- Closes a service opening in the side of a robot's forearm, behind which the wrist motors' plugs lie.
- The opening is 51 mm wide, in a flat pad of 321 by 74 with fully round ends. Datum: the centre of one end's arc; x runs to the other, 247 away.
- The pad has ten M4 threads, 9 deep, at x = -2, 46, 126, 206 and 254, each at 31 above and below the centre line.
- It must not stand out more than 8 mm, screws included.
- Fitters lean on it: 300 N by hand, anywhere.
- It keeps out fingers and falling dirt; the plugs behind are sealed themselves.
- One on each side of the forearm, 800 a year, and every gram loads the shoulder.

Since the plugs are sealed, the cover needs no gasket and can lie straight on the pad. That makes it a flat plate with the pad's own outline.

I take 3 mm sheet of 5052 aluminium. A hand's 300 N in the middle, over 62 mm between the screw rows and about as much width, gives 300 × 62 / 4 / 93 = 50 MPa, about a quarter of what the sheet bears before it stays bent. In steel it would weigh nearly three times as much.

Ten holes of 4.5 take M4 button heads, which add about 2 mm to the cover's 3. A screw of 10 then has 7 mm of thread in the casting. The holes keep nearly 4 mm of metal to the edge, but the two at x = 254, where the end already curves in, only 3.

The laser cuts outline and holes. The plate is too long to tumble, so its outer edge is chamfered 0.5 on both faces, and then it is painted.

The model, in FreeCAD:

```python
"""Side cover. Its x is counted from the robot's wrist, so the brief's datum lies at x = 448."""

import FreeCAD as App
import Part
from FreeCAD import Vector

EDGE_BREAK = 0.5  # on open cut edges of pieces that are not tumbled
CLEAR = {3: 3.4, 4: 4.5, 5: 5.5, 6: 6.6, 8: 9, 10: 11, 12: 13.5, 16: 18}


def slot(a, b, width):
    a, b = Vector(*a), Vector(*b)
    along = (b - a).normalize() * (width / 2)
    side = Vector(-along.y, along.x, 0)
    outline = [
        Part.Arc(a + side, a - along, a - side),
        Part.LineSegment(a - side, b - side),
        Part.Arc(b - side, b + along, b + side),
        Part.LineSegment(b + side, a + side),
    ]
    return Part.Face(Part.Wire([curve.toShape() for curve in outline]))


SIDE_PAD = slot((448, 0), (695, 0), 74)
SIDE_SCREWS = [(x, z) for x in (446, 494, 574, 654, 702) for z in (-31, 31)]


def break_edges(body):
    """Chamfers the edges of both faces of the plate that is being built."""
    edges = [e for e in body.Edges if abs(e.Vertexes[0].Z - e.Vertexes[-1].Z) < 1e-6]
    return body.makeChamfer(EDGE_BREAK, edges)


def pierce(body, points, d, t):
    return body.cut([Part.makeCylinder(d / 2, t + 2, Vector(x, y, -1)) for x, y in points])


SHEET = 3

cover = SIDE_PAD.extrude(Vector(0, 0, SHEET))
cover = break_edges(cover)
cover = pierce(cover, SIDE_SCREWS, CLEAR[4], SHEET)

result = cover
Part.show(result)
```
